The front arm of a folding drone is held open, and held folded, by a spring that presses two face cams together. This part is the cam that stays with the body.

Datum: the hinge axis, z 0 at the arm's underside, angles from straight outward, positive toward the tail.
- The arm swings from -23.3° (open) to 79.7° (folded), against stops at both ends. It needs at least 0.1 N m toward the stop at each end; folding may take 0.3 N m.
- The sliding cam turns with the arm. It is 7 mm across with three evenly spaced lobes, one of which points along the arm. Their tips, flat over 4°, stand at z 2.3 when the arm is open.
- The spring then gives 47 N, at 15 N/mm, and can be squeezed 2 mm more.
- The arm's 7.35 mm bore turns on this part between z 0 and 1.5.
- A 3 mm hinge pin with an M2 end screws into it.
- The plastic frame offers a pad from z -0.3 down to -2.7. The hinge leans 4° outward from the direction in which the frame's mould opens.
- The same part fits left and right; 100,000 a year.

Small ramps under 47 N, rubbed at every fold, need hard steel in a shape that is costly to mill. I use stainless steel 420, metal injection moulded, then tapped and hardened.

Three valleys lie at -30°, 90° and 210°. The first is 6.7° beyond the open stop and the second 10.3° beyond the folded one, so at either stop the follower rests on a ramp and presses the arm home. The three angles are symmetrical about the fore-and-aft line, so one part serves both sides.

Near the stops the ramp rises 0.05 mm a degree, or 2.86 mm a radian: 47 N x 2.86 mm = 0.13 N m. Farther on it rises only 0.02 mm a degree, which keeps the spring's extra squeeze to 1.3 mm.

A round journal of 7.3 mm guides the arm. Below it, a 9 x 4.6 mm tang presses into the frame and takes the torque. Its ends taper by 5°, more than the lean, so the socket can be drawn upright.

The part in CadQuery (millimetres):

```python
"""Fixed cam."""

import math
import cadquery as cq

DRAFT = 0.6
CANT = 4
ARMS = {
    "front": dict(heading=-23.3),
    "rear": dict(heading=41.7),
}
RELIEF_D, RELIEF_DEPTH = 2.4, 0.8  # clears the run-out under the shoulder of an M2 screw
CAM_D, CAM_BORE, CAM_JOURNAL, CAM_FACE, CAM_SEAT, CAM_VALLEY = 7, 3.2, 7.3, 1.5, 2.2, -30  # CAM_VALLEY: the heading of a valley on the left side
CAM_LOBES = {"front": 3, "rear": 6}
LOBE_FLAT = 2
STEEP, GENTLE, STEEP_RUN = 0.05, 0.02, 12  # rise of the ramps in mm a degree; degrees from open to the end of a front cam's steep one
CAM_TANG = (9, 4.6)
CAM_SHOULDER = -0.3
CAM_FOOT = -2.3


def tan(degrees):
    return math.tan(math.radians(degrees))


def outline(x, y, z, r):
    """A level rounded rectangle, from -x to x and -y to y."""
    return (
        cq.Workplane("XY", origin=(0, 0, z))
        .moveTo(r - x, -y)
        .lineTo(x - r, -y).tangentArcPoint((r, r))
        .lineTo(x, y - r).tangentArcPoint((-r, r))
        .lineTo(r - x, y).tangentArcPoint((-r, -r))
        .lineTo(-x, r - y).tangentArcPoint((r, -r))
        .wire()
        .val()
    )


def ruled(lower, upper):
    """A solid through outlines of like corners, with flat sides wherever they can be flat."""
    faces = [cq.Face.makeFromWires(lower), cq.Face.makeFromWires(upper)]
    for a, b in zip(lower.Edges(), upper.Edges()):
        if a.geomType() == "LINE":
            corners = [a.startPoint(), a.endPoint(), b.endPoint(), b.startPoint()]
            faces.append(cq.Face.makeFromWires(cq.Wire.makePolygon(corners, close=True)))
        else:
            faces.append(cq.Face.makeRuledSurface(a, b))
    return cq.Solid.makeSolid(cq.Shell.makeShell(faces))


CENTRE = [(0, 0)]


def cam_tang(top, bottom):
    """The fixed cam's key. Its ends taper more than the hinge leans, so that its socket draws upright."""
    def section(z):
        half_length = CAM_TANG[0] / 2 - (CAM_SHOULDER - z) * tan(CANT + 1)
        half_width = CAM_TANG[1] / 2 - (CAM_SHOULDER - z) * tan(DRAFT)
        return outline(half_length, half_width, z, 0.8)
    return cq.Workplane(obj=ruled(section(bottom), section(top)))


def cam_track(arm):
    """From a valley to the next crest: degrees, and the ramp's height over CAM_SEAT. The valley lies beyond the stop, so the slider stays on the ramp."""
    lead, crest = (ARMS[arm]["heading"] - CAM_VALLEY) % 60, 180 / CAM_LOBES[arm] - LOBE_FLAT
    if arm == "rear":
        return [(0, -lead * STEEP), (crest, (crest - lead) * STEEP)]
    return [(0, -lead * STEEP), (lead + STEEP_RUN, STEEP_RUN * STEEP), (crest, STEEP_RUN * STEEP + (crest - lead - STEEP_RUN) * GENTLE)]


def lobes(flank, base, count, first):
    """Face-cam lobes that stand on height base. flank: (degrees from a lobe's middle, height), from its foot to its top."""
    def blade(angle, z):
        corners = [cq.Vector(5, 0, base), cq.Vector(5, 0, z), cq.Vector(1.2, 0, z), cq.Vector(1.2, 0, base)]
        return cq.Wire.makePolygon(corners, close=True).rotate(cq.Vector(0, 0, 0), cq.Vector(0, 0, 1), angle)

    ring = cq.Workplane("XY").circle((CAM_D - 0.2) / 2).circle((CAM_BORE + 0.4) / 2).extrude(9)
    blades = [blade(-angle, z) for angle, z in flank] + [blade(angle, z) for angle, z in reversed(flank)]
    lobe = cq.Workplane(obj=cq.Solid.makeLoft(blades, True)).intersect(ring)
    return [lobe.rotate((0, 0, 0), (0, 0, 1), first + k * 360 / count) for k in range(count)]


arm = "front"

half = 180 / CAM_LOBES[arm]
flank = [(half - max(angle, LOBE_FLAT / 2), CAM_SEAT + lift + STEEP * LOBE_FLAT / 2 * (angle == 0)) for angle, lift in cam_track(arm)]

journal = (CAM_JOURNAL - 0.03) / 2
cam = (
    cq.Workplane("XZ")
    .polyline([
        (0, CAM_SHOULDER),
        (journal + (CAM_FACE - CAM_SHOULDER) * tan(0.5), CAM_SHOULDER),
        (journal, CAM_FACE),
        (0, CAM_FACE),
    ])
    .close()
    .revolve(360, (0, 0), (0, 1))
    .union(cam_tang(CAM_SHOULDER, CAM_FOOT))
)
for lobe in lobes(flank, CAM_FACE - 0.5, CAM_LOBES[arm], CAM_VALLEY + half):
    cam = cam.union(lobe)

bore = cq.Workplane("XY", origin=(0, 0, CAM_FOOT)).pushPoints(CENTRE).circle(2 / 2).extrude(CAM_FACE - CAM_FOOT)  # M2
relief = cq.Workplane("XY", origin=(0, 0, CAM_FACE - RELIEF_DEPTH)).pushPoints(CENTRE).circle(RELIEF_D / 2).extrude(RELIEF_DEPTH)

result = cam.cut(bore).cut(relief)
```
